A pneumatic packing table needs a holder for its filter-regulator on the outer face of one frame leg, a painted steel tube 25 mm square with 2.5 mm corner radii. The regulator hangs under the holder with its vertical axis 30 mm from the leg's face; its body is 40 mm square, and its M30 × 1.5 neck rises 12 mm from the body's top and takes a panel nut 7 mm high and 36 mm across flats, above which a 27 mm knob must stay free to turn. The unit with its fittings weighs under 0.5 kg, but someone may lean on its knob with 100 N; the room is dry, and 60 are needed a year.

The job is a small shelf with one hole, so a single bend in 3 mm S235 does it. The blank is laser-cut, and the part is welded to the leg and coated with the frame.

The upright leg is 40 mm high. At 46 mm wide it overhangs the 25 mm tube by 10.5 mm a side, which leaves a corner for a weld along each edge. The shelf reaches 54 mm from the tube and covers the whole regulator body.

The 30.5 mm hole clears the M30 neck. It leaves 8.75 mm of flat both to the bend and to the front edge, so bending does not distort it. The 3 mm sheet and the 7 mm nut together use 10 of the neck's 12 mm.

A 100 N push acts 27 mm from the upright: 2.7 N m on a 46 × 3 mm section is 39 MPa. The free corners are rounded to 3 mm.

The part in build123d (millimetres):

```python
"""Regulator bracket."""

from build123d import *

FOOT_T = 3
FOOT_BEND = 3
FOOT_R = 3
BRACKET_W = 46
BRACKET_L = 54
BRACKET_H = 40
BRACKET_HOLE = 30.5
BRACKET_HOLE_X = 30


def angle_section(long, high):
    """A bent strip with its heel at the origin."""
    with BuildSketch() as sketch:
        Polygon((0, 0), (long, 0), (long, FOOT_T), (FOOT_T, FOOT_T), (FOOT_T, high), (0, high), align=None)
        fillet(sketch.vertices().sort_by_distance((FOOT_T, FOOT_T, 0))[0], FOOT_BEND)
        fillet(sketch.vertices().sort_by_distance((0, 0, 0))[0], FOOT_BEND + FOOT_T)
    return sketch.sketch


with BuildPart() as bracket:
    extrude(Plane.XZ * angle_section(BRACKET_L, BRACKET_H), BRACKET_W / 2, both=True)
    fillet(bracket.edges().filter_by(Axis.Z).group_by(Axis.X)[-1], FOOT_R)
    fillet(bracket.edges().filter_by(Axis.X).group_by(Axis.Z)[-1], FOOT_R)
    with Locations((BRACKET_HOLE_X, 0, FOOT_T)):
        Hole(BRACKET_HOLE / 2)

result = bracket.part
```
